Twenty M3 button-head screws hold the ring-shaped polycarbonate window of a sewer crawler's lamp, and polycarbonate cracks or creeps when a screw squeezes it. Find a small part for each screw that takes the tightening force past the plastic while still keeping the window down.

From the aluminium seat upward: the window is 4 mm thick, lies on the metal, and is pushed up by two soft O-rings. Its screw holes are 4.3 mm, the outermost on a radius of 61. The screw heads are 5.7 across. Each screw is tightened to about 800 N. The window must be free to grow sideways by 0.1 mm as it warms by 40 K. The outside is washed by sewage. That makes 2,400 pieces a year.

A collared sleeve does both jobs. Its body is 4.1 mm long, more than the window is thick, so the screw clamps sleeve against aluminium and the plastic carries none of the tightening force. With a body of just 4 mm, a window only 0.05 mm thicker would take some 550 N of the 800 before the sleeve met the metal. The window's designer is asked to keep it to 4.05 at most. The soft O-rings take up the gap: they lift the window by 0.1 mm against the collar, and keep 0.6 of their 0.7 mm squeeze. The collar, 6.5 across, laps 1.1 mm over the hole's edge and keeps the window from lifting further.

The body is 4 mm across in a 4.3 hole. That leaves 0.15 mm all round, more than the 0.1 the window grows. The bore is 3.1 for the M3 screw.

The remaining ring has 5.0 mm2, so 800 N press it with 160 MPa. Stainless 316 bears that and the sewage. The collar is only 0.4 thick, since the screw head backs all but its outer 0.4 mm.

It is turned from bar, and the parted face is skimmed, because the length decides whether the window is held or squeezed.

CAD program (build123d, mm):

```python
"""Window sleeve."""

import math
from functools import cache
from build123d import *

WINDOW_T = 4
SLEEVE_LONG = WINDOW_T + 0.1  # the screw squeezes no window of up to 4.05, the limit asked of its designer
SLEEVE_D = 4
SLEEVE_COLLAR = 6.5
SLEEVE_LIP = 0.4


def chamfered(profile):
    """Corners (r, z, c) become two points, c along each edge."""
    points = []
    for k, (r, z, *c) in enumerate(profile):
        if not c:
            points.append((r, z))
            continue
        for other in (profile[k - 1], profile[(k + 1) % len(profile)]):
            run = math.dist((r, z), other[:2])
            points.append((r + (other[0] - r) * c[0] / run, z + (other[1] - z) * c[0] / run))
    return points


def turned(profile, places=(Location(),), mode=Mode.ADD):
    """Revolves an (r, z) profile about the z of each place, into the part that is being built."""
    solid = Solid.revolve(Face(Wire.make_polygon([(r, 0, z) for r, z in chamfered(profile)])), 360, Axis.Z)
    add([solid.moved(p) for p in places], mode=mode)


def round_piece(profile):
    with BuildPart() as piece:
        turned(profile)
    return piece.part


WINDOW_SLEEVE = [(1.55, 0), (SLEEVE_D / 2, 0), (SLEEVE_D / 2, SLEEVE_LONG), (SLEEVE_COLLAR / 2, SLEEVE_LONG), (SLEEVE_COLLAR / 2, SLEEVE_LONG + SLEEVE_LIP), (1.55, SLEEVE_LONG + SLEEVE_LIP)]


@cache
def make_window_sleeve():
    return round_piece(WINDOW_SLEEVE)


result = make_window_sleeve()
```
